Two plates of a tiny gearbox must stand 4.3 mm apart and parallel, held at two opposite corners where a 2.3 mm stem runs from one into the other. A screw at each corner clamps the plates on the distance piece with up to 250 N. Round the stem's centre there is 1.9 mm to the plates' nearest edges and 2.18 mm to the tips of the nearest gear, and the gearbox count of 200,000 a year makes 400,000 pieces.

The stem already locates the plates sideways, so this piece only has to set a length. A plain tube does that: 3 mm outside, 2.4 mm bore, 4.3 mm long.

The bore clears the stem by 0.1 mm, so the sleeve can't fight the plates' own fit on it. The outside leaves 0.68 mm to the gear and 0.4 mm to the plates' edges. The ring's area is 2.5 mm², so 250 N gives about 100 MPa, well within drawn brass.

Drawn tube needs no turning. It is sawn with a little stock, and both ends are ground, since their squareness and length decide whether the plates stand parallel.

The model, in OpenSCAD:

```openscad
// Post sleeve.

$fn = 96;

PLATE_T = 0.8;
GEARBOX_L = 9;
MIDDLE_AT = 3.1;
FRONT_AT = GEARBOX_L - PLATE_T;
POST_D = 3;
SLEEVE_BORE = 2.4;
SLEEVE_AT = MIDDLE_AT + PLATE_T;
SLEEVE_L = FRONT_AT - SLEEVE_AT;
eps = 0.01;

module sleeve(outside, bore, length) {
    difference() {
        cylinder(d = outside, h = length);
        translate([0, 0, -eps])
            cylinder(d = bore, h = length + 2 * eps);
    }
}

sleeve(outside = POST_D, bore = SLEEVE_BORE, length = SLEEVE_L);
```
